Coil springs press a robot's drive wheels to the floor. Each spring (22 mm outside, 2.2 mm wire) surrounds an upright 12 mm guide rod, and one seat is needed at each end of it. The lower seat stands on a moving aluminium barrel, 36 mm across, whose end is flush with a glued-in ball bushing of 21 mm; the upper one bears on flat sheet. The two faces are 62 mm apart at rest, of which the spring is to have 56. They close by 12 mm and open by 14, and the force is 78 N at rest and 112 N at most. With eight seats in a robot, 4,800 are made a year.

Both ends can use one shape: a flange with a pilot that enters the spring. The 6 mm left over by the spring sets the flange at 3 mm.

The flange is 28 mm across, so it reaches 3.5 mm past the ball bushing all round and rests on the barrel as well as on the bushing. The pilot is 17 mm in diameter, 0.6 less than the spring's inside, and 5 mm high with a chamfer to lead the coil on. The bore is 12.6 mm, so the moving seat clears the rod by 0.3 mm a side.

Acetal keeps the steel coil from scraping rod and barrel, and needs no grease. Under 112 N the coil presses on it with less than 1 MPa. The seat is turned from rod and parted off in one chucking.

The model, in CadQuery:

```python
"""Spring seat."""

import cadquery as cq

ROD_D = 12
SPRING_OD = 22
SPRING_WIRE = 2.2
SEAT_T = 3

SEAT_BORE, SEAT_PILOT = ROD_D + 0.6, SPRING_OD - 2 * SPRING_WIRE - 0.6

result = (
    cq.Workplane("XY")
    .circle(14)
    .extrude(SEAT_T)
    .union(
        cq.Workplane("XY")
        .circle(SEAT_PILOT / 2)
        .extrude(SEAT_T + 5)
        .faces(">Z")
        .edges()
        .chamfer(0.7)
    )
    .cut(cq.Workplane("XY").circle(SEAT_BORE / 2).extrude(SEAT_T + 5))
)
```
